Under a sorting robot's rear axle beam, which tilts 3° either way, two preloaded springs hold the beam level, and this cap passes each spring's force to it. Taking z = 0 at the level beam's underside, the spring (32 mm outside, 22 inside) ends at z = −6 and pushes up with 530 N, rising to about 880 N after 6 mm of travel; an upright 8 mm shoulder screw on the same axis has a head 13 mm wide and 5.5 high, whose underside at z = −12 must stop the cap, and a fixed 21 mm post below ends at z = −52 and must stop it after those 6 mm. The place is dusty but greased, and 1000 caps are needed a year.

The cap has to guide, push and stop in both directions, all about one axis, so it is turned. The bar is bright S235 of 32 mm, which stays as the rim over the spring; zinc plating keeps off rust.

A 21 mm spigot fills the spring with 0.5 mm to spare all round. It ends at z = −46, so it meets the post after exactly 6 mm. The 8.2 mm bore slides on the screw over 34 mm, about four diameters, which keeps the cap upright when the beam presses on one edge.

The screw's head sits in a 14 mm recess, 12 mm deep. At full travel its top is still 0.5 mm below the beam. The beam rests on a flat land 22 mm across. Outside it the rim falls away at about 31°, far more than the beam's 3°, so the contact stays on the land.

The part in CadQuery (millimetres):

```python
"""Spring cap. Its land lies at z = 0. It slides, greased, on a shoulder screw, whose sunk head stops it where the rocker is level."""

import cadquery as cq

BASE_Z = 20
BASE_T = 5
FLOOR = BASE_Z + BASE_T
SPRING_D = 32
SPRING_L = 56
SPRING_TRAVEL = 6
SPRING_SPIGOT_D = 21
SPRING_SEAT_T = 4
SPRING_SEAT_H = 14
SPRING_CAP_T, SPRING_CAP_RIM, SPRING_CAP_LAND, SPRING_CAP_BORE, SPRING_CAP_RECESS = 6, 3, 22, 8.2, 14
SHOULDER_L = 40
SPRING_TOP = FLOOR + SPRING_SEAT_T + SPRING_L + SPRING_CAP_T
SPRING_CAP_L = SPRING_TOP - FLOOR - SPRING_SEAT_H - SPRING_TRAVEL

cap = (
    cq.Workplane("XZ")
    .polyline([(0, 0), (SPRING_CAP_LAND / 2, 0), (SPRING_D / 2, SPRING_CAP_RIM - SPRING_CAP_T), (SPRING_D / 2, -SPRING_CAP_T), (SPRING_SPIGOT_D / 2, -SPRING_CAP_T),
               (SPRING_SPIGOT_D / 2, -SPRING_CAP_L), (0, -SPRING_CAP_L)])
    .close()
    .revolve(360, (0, 0, 0), (0, 1, 0))
    .faces("<Z").edges().chamfer(1)
    .faces(">Z").workplane()
    .cboreHole(SPRING_CAP_BORE, SPRING_CAP_RECESS, SPRING_TOP - FLOOR - SPRING_SEAT_H - SHOULDER_L)
)

result = cap
```
